- Function: links the two drives of a robot's thumb. One, in the palm, swings the thumb; the other, carried by this part, bends its tip.
- Datum: the swing axis (z), with the thumb reaching towards -y.
- Swing drive: a round gearhead of 8.2 mm radius, from z = -2.2 to 4.5. It turns the part through a square steel key, 3 × 3 × 16 mm, on the axis.
- Bending drive: its axis is at y = -37.8, z = -43.4. The body, 12 × 13 mm, stands 9.5 to 36 mm from that axis, back towards the palm at 38° to the swing axis. On its face towards +y it has an M2 thread, 18 mm from the bending axis, and a lead, 32 mm from it.
- Motion: 25 to 90° of swing.
- Load: 1.1 N·m peak from either drive.
- One shape for both hands; 40 a year, no moulds.

The part has a fork at one end and a slanted pocket at the other. PA12 powder printing makes both in one piece, without a mould.

The fork straddles the gearhead with a 9.4 mm gap, and its upper cheek is 3.5 mm thick. If the 3 mm key drove that cheek directly, 1.1 N·m would crush the nylon at the key's corners. The cheek therefore has a pocket for a steel lever, 2 mm thick, that fits the key and reaches 13 mm along the thumb. At its tip the force is only 1.1 / 0.013 = 85 N.

Behind the axis nothing stands out past a radius of 8.3 mm, so that the part can swing close to the palm.

The bending drive slides into a pocket in the ball of the thumb, with 0.3 mm of play, and one M2 screw holds it. A 6 mm hole beside it lets the lead out.

The model, in CadQuery:

```python
"""Thumb root."""

import math
import cadquery as cq

BOND = 0.2  # glue line
FAR = 500  # beyond any link


def even(rows, count):
    """Rows at even steps, on curves that pass through the given ones and never overshoot them."""
    steps = [math.hypot(b[0] - a[0], max(abs(v - u) for u, v in zip(a[1:5], b[1:5]))) for a, b in zip(rows, rows[1:])]
    rates = [[(v - u) / h for u, v in zip(a, b)] for a, b, h in zip(rows, rows[1:], steps)]
    slopes = [rates[0], *([2 * p * q / (p + q) if p * q > 0 else 0 for p, q in zip(a, b)] for a, b in zip(rates, rates[1:])), rates[-1]]
    out = []
    for i in range(count):
        s, k = i * sum(steps) / (count - 1), 0
        while k < len(steps) - 1 and s > steps[k]:
            s, k = s - steps[k], k + 1
        t, h = s / steps[k], steps[k]
        out.append([(1 + 2 * t) * (1 - t) ** 2 * a + t * (1 - t) ** 2 * h * p + t * t * (3 - 2 * t) * b + t * t * (t - 1) * h * q
                    for a, b, p, q in zip(rows[k], rows[k + 1], slopes[k], slopes[k + 1])])
    return out


def round_row(row, count, start):
    """Points round one row; start is the first one's angle from the middle of the back."""
    z, x0, x1, y0, y1, n = row
    turns = [2 * math.pi * k / count + math.radians(start) for k in range(count)]
    full = [(abs(math.sin(t)) ** n + abs(math.cos(t)) ** n) ** (-1 / n) for t in turns]
    return [cq.Vector((x0 + x1 + (x1 - x0) * r * math.sin(t)) / 2, (y0 + y1 + (y1 - y0) * r * math.cos(t)) / 2, z) for t, r in zip(turns, full)]


def skin(rows, start=30, around=24):
    """The smooth solid through rows."""
    wires = []
    for row in even(rows, min(2 * len(rows), 20)):
        points = round_row(row, around, start)
        edge = cq.Edge.makeSpline(points, periodic=True, parameters=list(range(around + 1)))
        wires.append(cq.Wire.assembleEdges([edge]))
    return cq.Solid.makeLoft(wires)


CLEARANCE = {2: 2.4, 2.5: 2.9, 3: 3.4, 4: 4.5, 5: 5.5, 6: 6.6}
PARALLEL_KEY_SQUARE_B = 3  # width
PARALLEL_KEY_SQUARE_H = 3  # height
PARALLEL_KEY_SQUARE_L = 16  # length

FINGER_HALF = 8.2
KEY = (PARALLEL_KEY_SQUARE_B, PARALLEL_KEY_SQUARE_H, PARALLEL_KEY_SQUARE_L)  # DIN 6885 B, as the knuckle's square shaft
KNUCKLE_LEVER, KNUCKLE_LEVER_Y = (4.5, 3, 13), (6, 8)  # a steel lever in the upper cheek takes the key's torque: half its head and its tail, its reach; its faces
FORK_GAP = 4.7
SERVO = (6, 6.5, 9.5, 36)  # half its thickness and width; where its body begins and ends
SERVO_PLAY, SERVO_SCREW, SERVO_FLOOR = 0.3, 18, 1.5  # in its pocket; from the axis to its M2 thread; under that screw's head
THUMB_LEAN = 38
METACARPAL = 50
BALL_OF_THUMB = ((66, -6, 6, -6, 6, 2.4), (52, -11, 10, -8.6, 8.6, 2.8), (30, -12, 12, -10, 10, 3), (10, -10, 10, -9.8, 9.8, 3.6))


def servo_pocket():
    """Drawn about the bending axis, with the drive along z. One screw draws it against the wall at -x, which lies towards +y on the part."""
    half, wide, start, end = SERVO
    screw = cq.Workplane("YZ", origin=(0, 0, SERVO_SCREW))
    return (
        cq.Workplane("XY", origin=(SERVO_PLAY / 2, 0, start - 1))
        .box(2 * half + SERVO_PLAY, 2 * (wide + SERVO_PLAY), end + SERVO_PLAY - start + 1, centered=(True, True, False))
        .union(screw.circle(CLEARANCE[2] / 2).extrude(-half - SERVO_FLOOR))
        .union(screw.workplane(offset=-half - SERVO_FLOOR).circle(4.4 / 2).extrude(-10))
    )


def lever_pocket():
    head, tail, reach = (size + BOND / 2 for size in KNUCKLE_LEVER)
    return (
        cq.Workplane("XY", origin=(0, 0, KNUCKLE_LEVER_Y[0]))
        .polyline([(head, head), (head, -head), (tail, -reach), (-tail, -reach), (-head, -head), (-head, head)])
        .close()
        .extrude(20 - KNUCKLE_LEVER_Y[0])
        .edges("|Z").edges(">>Y[1]").fillet(3)
        .edges("|Z").edges(">Y").fillet(head - 0.5)
        .edges("|Z").edges("<Y").fillet(2)
    )


THUMB_KNUCKLE_AT = cq.Location((0, -7, -4), (1, 0, 0), -THUMB_LEAN) * cq.Location((0, 0, -METACARPAL), (0, 0, 1), -90)

cheeks = (
    cq.Workplane("XY")
    .moveTo(8, 0)
    .threePointArc((0, 8), (-8, 0))
    .lineTo(-8, -8)
    .tangentArcPoint((-1, -15), relative=False)
    .lineTo(1, -15)
    .tangentArcPoint((8, -8), relative=False)
    .close()
    .extrude(FINGER_HALF, both=True)
)
fork = cq.Workplane("XY", origin=(0, 5.5, 0)).box(40, 29, 2 * FORK_GAP)
around_knuckle = (
    cq.Workplane("XY", origin=(0, 0, -14))
    .moveTo(8.3, 0)
    .lineTo(20, 0)
    .lineTo(20, 20)
    .lineTo(-20, 20)
    .lineTo(-20, 0)
    .lineTo(-8.3, 0)
    .threePointArc((0, 8.3), (8.3, 0))
    .close()
    .extrude(34)
)
above = cq.Workplane("XY", origin=(0, 0, FINGER_HALF)).box(FAR, FAR, FAR, centered=(True, True, False))
lead = cq.Workplane("YZ", origin=(0, 0, 32)).circle(3).extrude(-20)

root = (
    cq.Workplane(obj=skin(BALL_OF_THUMB, 30, 12).moved(THUMB_KNUCKLE_AT))
    .union(cheeks)
    .cut(fork)
    .cut(around_knuckle)
    .cut(above)
    .cut(cq.Workplane("XY").box(KEY[0] + BOND, KEY[1] + BOND, KEY[2] + 2))
    .cut(servo_pocket().val().moved(THUMB_KNUCKLE_AT))
    .cut(lead.val().moved(THUMB_KNUCKLE_AT))  # for the drive's lead
    .cut(lever_pocket())
)

result = root
```
